The rear lid of an outdoor cleaning robot needs a seal against splashes. Measure from the lid's hinged edge (y = 0) and its centreline (x = 0).

- The lid's rim is 303 mm wide and 306 mm long, with walls 2 mm thick. Shut, it stands 2 mm above a flat deck.
- The deck reaches x = ±154 and ends at a wall at y = 307. A seam at x = ±149 should be covered.
- The opening in the deck is 248 mm wide from y = 16 to 223, then 210 mm wide to y = 275.
- Two finger cups rise through the deck from x = ±131 outward, between y = 230 and 290. The seal must pass inside them. Their walls stand 11 mm above the deck and end 2 mm below the lid's sheet; the cups drain outward.
- A magnet of 14 N at y = 284 holds the lid shut. The hinge pins lie at y = -8.

The lid is opened daily, in sun and water. We build 200 robots a year.

A light magnet has to close this lid, so the seal must be soft. I choose 3 mm foam of about 4 kPa, which the rim squeezes to 2 mm. The rim is 1,218 mm round and 2 mm wide, and 1,096 mm of it lies on foam. So narrow a rim also drags down the foam beside it, which can double the force, so I reckon with 1,096 × 4 × 0.004 = 18 N. This acts about midway along the lid, 161 mm from the hinge pins, and the magnet sits 292 mm from them. The magnet then needs 18 × 161 / 292 = 10 N of its 14 N.

A steel-rule die cuts the frame in one piece, without joints that could leak. It measures 305 × 308 mm, 1 mm beyond the rim all round, and reaches over the seam at x = 149. Its sides and ends are 16 mm wide, which gives plenty of area on the deck and allows for a lid that sits slightly off.

At each cup the frame steps in and narrows to 8 mm, with 0.5 mm of space to the cup. The rim has no foam under it there; the inner strip only dams water on the deck. Splashes are left to the cup's walls, and one thrown up a cup can still pass the 2 mm gap above them. That misses the need, and the frame can't mend it: a strip of the same 3 mm foam must be glued under the lid's sheet, along the tops of each cup's three walls, which squeeze it to 2 mm. The two cups have 184 mm of such wall, 2 mm wide, so this adds 184 × 4 × 0.004 = 3 N, nearly all of it at the magnet, which then needs 13 N of its 14 N. The corners of the frame's opening have a 3 mm radius against tearing.

The model, in CadQuery:

```python
"""Rear gasket."""

import cadquery as cq

HULL_X, SIDE_T = 154, 5  # half width, side plates
INNER_X = HULL_X - SIDE_T
TOP_PLAY = 0.5
GRIP_Y = 269
GRIP_L = 56
GRIP_DEPTH = 16
CUP_T = 2
CUP_X, CUP_L = INNER_X - GRIP_DEPTH - CUP_T, GRIP_L + 2 * CUP_T
CUP_NOTCH_X, CUP_NOTCH_L = CUP_X - TOP_PLAY, CUP_L + 2 * TOP_PLAY
LID_X = 151.5
LID_END = 315
REAR_LID_Y, FRONT_LID_Y = 9, -82  # the hinged edges
LID_LENGTHS = {"rear": LID_END - REAR_LID_Y, "front": LID_END + FRONT_LID_Y}
GASKET_T, GASKET_W, GASKET_OUT, GASKET_BYPASS = 3, 16, 1, 8  # soft EPDM foam of 4 kPa, squeezed to 2 by the lid's rim with 10 N at the magnet


def mirrored(*half):
    """The corners of an outline that is the same to both sides of x = 0."""
    return [*half, *[(-c[0], c[1]) for c in reversed(half)]]


length = LID_LENGTHS["rear"]

x, low, high, grip = LID_X + GASKET_OUT, -GASKET_OUT, length + GASKET_OUT, length - LID_END + GRIP_Y
near, far, bypass = grip - CUP_NOTCH_L / 2, grip + CUP_NOTCH_L / 2, CUP_NOTCH_X - GASKET_BYPASS
outer = [(x, low), (x, near), (CUP_NOTCH_X, near), (CUP_NOTCH_X, far), (x, far), (x, high)]
inner = [(x - GASKET_W, low + GASKET_W), (x - GASKET_W, near - GASKET_BYPASS), (bypass, near - GASKET_BYPASS), (bypass, high - GASKET_W)]

opening = cq.Workplane("XY").polyline(mirrored(*inner)).close().extrude(GASKET_T).edges("|Z").fillet(3)
frame = (
    cq.Workplane("XY")
    .polyline(mirrored(*outer))
    .close()
    .extrude(GASKET_T)
    .edges("|Z")
    .fillet(1.5)
    .cut(opening)
)

result = frame
```
